- Closes the view, and the way for fingers, into a robot's shoulder through the slot in its ball-shaped cover.
- Datum: the ball's centre, with z along the axis about which the arm lifts.
- The ball cover's inside has a radius of 50.5 mm. It turns 0 to 90° about z, past this piece. Its slot is 40 mm wide, z -20 to +20.
- This piece is fixed to the shoulder's yoke, a plate with its lower face at z -8 and M3 threads at x 0, y ±29.5.
- The yoke's arm leaves through the slot toward +x, 36 mm wide in y.
- A motor housing 50 mm across passes down through the plate, to z -20.
- It bears no load but a child's poke.
- Indoor use, 80 a year.

What shows through the slot should be a dark, smooth surface close behind the cover. I make it a band of a sphere, printed in resin and painted black. Sheet would have to be formed over a tool for the same double curve.

The band's outer radius is 49.7 mm, which leaves 0.8 mm to the turning cover. It reaches from z -23 to +23, so it overlaps the slot by 3 mm on each side. The wall is 2 mm, enough for a poke.

A 2 mm flange inside lies against the yoke's lower face and takes two M3 screws from below. Its 52 mm hole clears the motor housing by 1 mm all round.

Toward +x the band is cut away over a width of 38 mm. The yoke's arm passes there with 1 mm on each side, and the piece slides on from below without taking the yoke off.

CAD program (FreeCAD, mm):

```python
"""Shoulder core. The black ball inside the shoulder, in the yoke's directions."""

import FreeCAD as App
import Part
from FreeCAD import Vector

WALL = 2.5  # printed covers
BALL_R = 53  # shoulder and elbow balls
ROLL_X = 32
SMALL = {"reducer": 24, "flange": 4}
CLEAR = {2: 2.4, 2.5: 2.9, 3: 3.4, 4: 4.5, 5: 5.5, 6: 6.6, 8: 9}

YOKE_TOP = ROLL_X - SMALL["reducer"] - SMALL["flange"]
YOKE_T = 12
YOKE_FOOT = 18
CORE_SCREWS = [(0, 29.5), (0, -29.5)]

web = YOKE_TOP - YOKE_T

# Spherical band, open at the top and bottom
ball = Part.makeSphere(BALL_R - WALL - 0.8).cut(Part.makeSphere(BALL_R - WALL - 2.8))
band = ball.common(Part.makeCylinder(60, 46, Vector(0, 0, -23)))

# Screw web, running into the band
ring = Part.makeCylinder(48, 2, Vector(0, 0, web - 2))
ring = ring.cut(Part.makeCylinder(26, 4, Vector(0, 0, web - 3)))
part = band.fuse(ring).removeSplitter()

# Room for the yoke
part = part.cut(Part.makeBox(60, 2 * (YOKE_FOOT + 1), 60, Vector(0, -YOKE_FOOT - 1, -30)))

# Clearance holes for the core screws
holes = [Part.makeCylinder(CLEAR[3] / 2, 2.4, Vector(x, y, web - 2.2)) for x, y in CORE_SCREWS]
part = part.cut(holes)

result = part
Part.show(result)
```
